This is the wearer's side of a closed drive pod at the shoulder. Left and right pods are mirror images in use. Origin: the drive axis, on the shell's outer face (Z = 0), Y up.

- At Z = 14 it meets an outer shell: 50 mm radius round the axis, 38 mm round (0, -179), with waist curves of 130 mm radius between. The outer shell has a rebate for a lip, 1.1 mm in from its edge and 2 mm high.
- A metal spine lies at Z = 5.5. The shell hangs on it by an M3 screw at (0, -158).
- A bearing boss, 46 mm in diameter, passes through on the axis, inside a foam seal that needs a 3.5 mm gap.
- Four M4 screws at (±40.4, 2.5) and (±38.9, -10.4) pass through metal sleeves, 7 mm in diameter and 5.5 long. Two of them clamp a hinge, on opposite sides in left and right pods. No plastic may carry that clamping.
- A cable grommet for a 9 mm hole sits at 34 mm to one side, Y = -29.
- A 30 mm square strut enters from below, up to Y = -212. Its axis lies at Z = 13, so it stands 2 mm out of the shell's outer face.
- Dust, splashes, -20 to 50 °C; 300 a year.

If one shell fits both pods, a single mould makes all 300 a year, so I make it symmetrical: four sleeve seats and two grommet holes, the spare one plugged. PC-ABS is tough in the cold and moulds cleanly in thin walls.

The shell is a tray 14 mm deep. Its floor is 2 mm, which leaves exactly the 3.5 mm the foam seal needs under the spine. The side walls are 2.5 mm with 2° of draft, and the outer edge is rounded to 3 mm for the wearer.

Bosses round the sleeves stop at 5.4 mm. The sleeves stand 0.1 mm proud, so the hinge's clamping stays metal to metal. The M3 boss runs up to the spine at 5.5 mm.

Along the seam a lip 1.25 mm thick and 1.8 mm high laps into the outer shell against dust and splashes. The boss opening is 46.6 mm, 0.3 mm clear all round, and a tapered notch lets the strut in.

Left open, that notch would let in dust and splashes: it leaves 0.4 mm at each side of the strut at the outer face, 1.1 mm at the seam, and 0.8 mm at the strut's end. Strut and shell don't move against each other, so a bead of soft, neutral-cure silicone fills this gap. It goes on the assembly drawing as the step after the pod is closed: laid from outside, all round the strut, past the outer shell too, and over the 3 mm of seam at each side where the lip stops short. The silicone is an alkoxy type, because oxime types, also sold as neutral, can crack PC-ABS. Whoever opens the pod slits the bead and lays a new one.

The model, in CadQuery:

```python
"""Inner shell."""

import math
import cadquery as cq

HAND = (-1, 1)
STRUT_LENGTH = 496
WALL = 2
GAP = 0.3
POD_SEAM = 14
POD_WALL, LAP, LAP_HEIGHT, DRAFT = 2.5, 1.1, 1.8, 2
HEAD_R, TAIL_R, TAIL_Y, WAIST_R = 50, 38, -179, 130
POST_AT = (0, -158)
GROMMET = (34, -29)
GROMMET_D = 9
SPINE_Z = (5.5, 9)
BOSS_D = 46
KNUCKLE_AT = (57, -6)
KNUCKLE_TILT = math.degrees(math.atan2(KNUCKLE_AT[0], STRUT_LENGTH + KNUCKLE_AT[1]))
KNUCKLE_SCREWS = [(-17.5, -6.5), (-17.5, 6.5)]
SLEEVE = (7, 4.3, SPINE_Z[0])
BLOCK_W = 30
BLOCK_Z = (261, 284)
CENTRE = [(0, 0)]

KNUCKLE_ON_POD = [
    cq.Location((-s * KNUCKLE_AT[0], KNUCKLE_AT[1], 0), (0, 0, 1), 90 + s * (90 + KNUCKLE_TILT))
    for s in HAND
]
SLEEVE_AT = [
    (k * cq.Location((x, y, 0))).toTuple()[0][:2] for k in KNUCKLE_ON_POD for x, y in KNUCKLE_SCREWS
]


def holes(d, height, at=CENTRE):
    return cq.Workplane("XY").pushPoints(at).circle(d / 2).extrude(height)


def studs(r_floor, r_top, top, at):
    """Drafted studs standing on the floor of the pod."""
    cone = cq.Solid.makeCone(r_floor, r_top, top - WALL)
    return (
        cq.Workplane("XY", origin=(0, 0, WALL))
        .pushPoints(at)
        .eachpoint(lambda loc: cone.moved(loc), True)
    )


def pod_outline(wp, inset):
    """Round head and tail, joined by straight sides and a hollow waist."""
    head, tail, waist = HEAD_R - inset, TAIL_R - inset, WAIST_R + inset
    # centre of the waist arc, tangent to the head and to the side
    reach = HEAD_R + WAIST_R
    cx = TAIL_R + WAIST_R
    cy = -math.sqrt(reach**2 - cx**2)
    half = math.acos(cx / reach) / 2
    mx, my = cx - waist * math.cos(half), cy + waist * math.sin(half)
    hx, hy = head * cx / reach, head * cy / reach
    return (
        wp.moveTo(tail, TAIL_Y)
        .lineTo(tail, cy)
        .threePointArc((mx, my), (hx, hy))
        .threePointArc((0, head), (-hx, hy))
        .threePointArc((-mx, my), (-tail, cy))
        .lineTo(-tail, TAIL_Y)
        .threePointArc((0, TAIL_Y - tail), (tail, TAIL_Y))
        .close()
    )


NOTCH_HALF = BLOCK_W / 2 + GAP
NOTCH_Y = BLOCK_Z[1] - STRUT_LENGTH + GAP


def strut_notch(to):
    width = 2 * (NOTCH_HALF + 0.8)
    y = (-230, NOTCH_Y + 1.2)
    length = y[1] - y[0]
    height = POD_SEAM - to
    draft = height * math.tan(math.radians(3))
    return (
        cq.Workplane("XY", origin=(0, (y[0] + y[1]) / 2, to))
        .rect(width - 2 * draft, length - 2 * draft)
        .workplane(offset=height)
        .rect(width, length)
        .loft(ruled=True)
    )


def pod_tub(inset):
    """The pod below its seam, narrowing to the floor by the mould's draft."""
    floor = min(inset, WALL)
    height = POD_SEAM - floor
    draft = height * math.tan(math.radians(DRAFT))
    bottom = pod_outline(cq.Workplane("XY", origin=(0, 0, floor)), inset + draft)
    return (
        pod_outline(bottom.workplane(offset=height), inset)
        .loft(ruled=True)
        .faces("<Z")
        .edges()
        .fillet(3 - inset)
    )


inner_hollow = (
    pod_tub(POD_WALL)
    .cut(studs(3.6, 3.4, SPINE_Z[0], [POST_AT]))
    .cut(studs(5.3, 5.1, SLEEVE[2] - 0.1, SLEEVE_AT))  # the sleeves stand proud
    .union(strut_notch(-1))  # a bead of silicone fills the gap round the strut once the pod is closed
)

# lap of the seam
seam = cq.Workplane("XY", origin=(0, 0, POD_SEAM))
lap = (
    pod_outline(pod_outline(seam, LAP + 0.15), POD_WALL)
    .extrude(LAP_HEIGHT)
    .cut(cq.Workplane("XY", origin=(0, -215, POD_SEAM)).rect(38, 30).extrude(LAP_HEIGHT))
)

result = (
    pod_tub(0)
    .cut(inner_hollow)
    .union(lap)
    .cut(holes(3.4, SPINE_Z[0], [POST_AT]))
    .cut(holes(SLEEVE[0], SLEEVE[2], SLEEVE_AT))
    .cut(holes(BOSS_D + 2 * GAP, WALL))
    .cut(holes(GROMMET_D, WALL, [GROMMET, (-GROMMET[0], GROMMET[1])]))
)
```
